This part carries a 0.93 kg electricity meter (9.1 N) on one 5 mm wall screw, with a head up to 10 mm across, while the fitter drives the lower screws. It lies in a recess in the back of the plastic case, 36.3 x 24.3 mm with 2 mm corners, against a seat 3.9 mm from the wall; holes for two 2.9 mm tapping screws lie 13 mm to either side of the recess's centre, and their 2.4 mm high heads must stay clear of the wall. Once the meter hangs, the wall screw's axis is about 4.5 mm above that centre, its head in a pocket 12 x 21 mm and 4.1 mm deep beyond the seat; walls may be indoors or sheltered outdoors, and 200,000 pieces are needed a year.

Depth decides the thickness here, not strength. Sheet of 1.2 mm leaves 3.9 - 1.2 - 2.4 = 0.3 mm between the screw heads and the wall; 1.5 mm sheet would leave nothing. The screw bears on it with only 9.1 / (5 x 1.2) = 1.5 N/mm², so mild steel DC01 is ample. It is stamped, which suits a flat plate at 200,000 a year, and zinc plated against damp walls.

A keyhole lets the fitter hang the meter without seeing the screw. Its 11 mm entry passes a 10 mm head, and the 5.2 mm slot above then holds that head by 2.4 mm on each side. The screw travels 8 mm from the entry's centre to the slot's end, so a small knock does not unhook the meter. Above the slot 4.9 mm of steel remains.

The 36 x 24 mm outline fills the recess with 0.15 mm of play all round, and two 3.2 mm holes clear the tapping screws.

The part in CadQuery (millimetres):

```python
"""Hanger."""

import cadquery as cq

HANGER_W = 36
HANGER_H = 24
HANGER_T = 1.2
HANGER_HOLES, KEYHOLE_D, KEYHOLE_W, KEYHOLE_Y = [(-13, 0), (13, 0)], 11, 5.2, (-3.5, 4.5)
CLEAR_D = 3.2


hanger = (
    cq.Workplane("XY")
    .box(HANGER_W, HANGER_H, HANGER_T, centered=(True, True, False))
    .edges("|Z")
    .fillet(2)
    .faces(">Z")
    .workplane(origin=(0, 0, 0))
    .pushPoints(HANGER_HOLES)
    .hole(CLEAR_D)
    .pushPoints([(0, KEYHOLE_Y[0])])
    .hole(KEYHOLE_D)
    .pushPoints([(0, sum(KEYHOLE_Y) / 2)])
    .slot2D(KEYHOLE_Y[1] - KEYHOLE_Y[0] + KEYHOLE_W, KEYHOLE_W, 90)
    .cutThruAll()
)

result = hanger
```
